Where the two halves of a pneumatic gripper's body meet, the cylinder and two air ducts cross the joint. One seal must keep all three apart and tight. Positions are from the cylinder's axis, in mm.

- Cylinder: oval, 48 wide and 36 high.
- Ducts: 3 mm across, at 23 to each side and 16 up.
- Seat, in one half: 52.2 wide and 40.2 high, centred on the axis. Its lower corners are rounded to 20.1 and its upper ones to 4.5; it is 1.1 deep.
- The other half's flat face stops 0.1 short of the seat's rim. Round the cylinder it begins 0.7 outside the bore, whose mouth there is a cone 2 deep.
- Air at up to 6.5 bar, with a little oil; the pressure changes sides at each stroke.
- Nothing may reach into the cylinder or narrow a duct.
- 800 a year.

Seat and gap together leave 1.2 mm of height. A sheet 1.5 mm thick is squeezed by 0.3 mm, or 20 %, and the metal faces set that squeeze, not the screws. NBR suits oily air.

One piece seals all three passages. Its outline is 0.1 mm smaller than the seat all round, so it drops in, and the seat's wall backs it against the pressure. The inner edge stays 0.3 mm back from the bore. Where the seat follows the bore, the rubber's section of 1.7 x 1.5 = 2.6 mm² finds 2.1 x 1.2 = 2.5 mm² in seat and gap and 0.7 mm² more in the cone, so it stays out of the cylinder. If the inner edge followed the bore into the upper corners too, the rubber would widen there. Where it was 4.5 mm wide, 4.5 x 1.5 = 6.8 mm² would find only 4.9 x 1.2 + 0.7 = 6.6 mm² and reach into the cylinder. So from the sides and the top the inner edge runs straight on into the corners, 1.7 mm from the outline.

The ducts need room too. In such wide corners, holes of 3.6 mm in line with the 3 mm ducts would leave 3.7 mm³ round each duct. But some 39 mm² of rubber would lie nearer to each hole than to the cylinder. Squeezed by 0.3 mm it would give up 12 mm³, of which the play at the seat's wall takes 2 mm³. About 6 mm³ would be left over, and the duct holds only 8.5 mm³ over the seal's height: the rubber could close more than half of it.

So the duct holes are 4.8 mm across and lie at 22.5 to each side, 16 up, each with a ring of 2.0 mm of rubber round it toward the cylinder. About 7 mm³ then moves toward each duct, for 13 mm³ of room. The ring ends 0.6 mm from the bore and widens by 0.5 mm in all, so it stays out of the cylinder. No wall backs it on that side. At 6.5 bar its duct pushes it with 0.65 x 4.8 x 1.2 = 3.7 N, and the squeeze holds it: 17 mm² on each face, at about 1 N/mm² and a friction of 0.2, give 7 N. The tightest spot is at the side: there the hole clears the duct by 0.4 mm, and 1.1 mm of rubber widens by 0.3 mm. At least 1.0 mm of rubber is left outside the hole. On the first gaskets, a 2.9 mm pin must pass through both ducts with the halves screwed together.

Outside the duct holes only 1.0 mm of rubber is left. That is too narrow for a steel-rule die, so the gasket is cut by laser.

CAD program (build123d, mm):

```python
"""Joint gasket. Seals the cylinder and both ducts between housing and extension; drawn at its free thickness."""

from build123d import *

DUCT_Y = 23
DUCT_Z = 16
BORE_L = 48
BORE_W = 36
JOINT_SEAT_W = 2.1
JOINT_SEAT_R = 4.5
JOINT_GASKET_T, JOINT_GASKET_PLAY, JOINT_GASKET_BACK, JOINT_GASKET_HOLE = 1.5, 0.1, 0.3, 4.8  # squeezed by 0.3; back from the bore
JOINT_GASKET_RING, JOINT_GASKET_SHIFT = 2, 0.5  # rubber round each duct hole; the holes lie so much further in than the ducts
JOINT_GASKET_HOLES = [(way * (DUCT_Y - JOINT_GASKET_SHIFT), DUCT_Z) for way in (-1, 1)]


def gasket_opening():
    """The gasket's opening for the cylinder: it keeps one distance from the seat's wall, and spares a ring round each duct hole."""
    with BuildSketch() as section:
        add(rounded_polygon(joint_seat(JOINT_GASKET_BACK - JOINT_SEAT_W)))
        with Locations(JOINT_GASKET_HOLES):
            Circle(JOINT_GASKET_HOLE / 2 + JOINT_GASKET_RING, mode=Mode.SUBTRACT)
    return section.sketch


def joint_seat(grow=0):
    """Corners (y, z, radius) of the joint gasket's seat: it follows the bore below, and takes in both ducts above."""
    y, z, r = BORE_L / 2 + JOINT_SEAT_W + grow, BORE_W / 2 + JOINT_SEAT_W + grow, JOINT_SEAT_R + grow
    return [(-y, -z, z), (y, -z, z), (y, z, r), (-y, z, r)]


def rounded_polygon(corners):
    with BuildSketch() as face:
        Polygon(*[(x, y) for x, y, _ in corners], align=None)
        for x, y, r in corners:
            if r:
                fillet(face.vertices().sort_by_distance((x, y, 0))[0], r)
    return face.sketch


with BuildPart() as gasket:
    with BuildSketch():
        add(rounded_polygon(joint_seat(-JOINT_GASKET_PLAY)))
        add(gasket_opening(), mode=Mode.SUBTRACT)
        with Locations(JOINT_GASKET_HOLES):
            Circle(JOINT_GASKET_HOLE / 2, mode=Mode.SUBTRACT)
    extrude(amount=JOINT_GASKET_T)

result = gasket.part
```
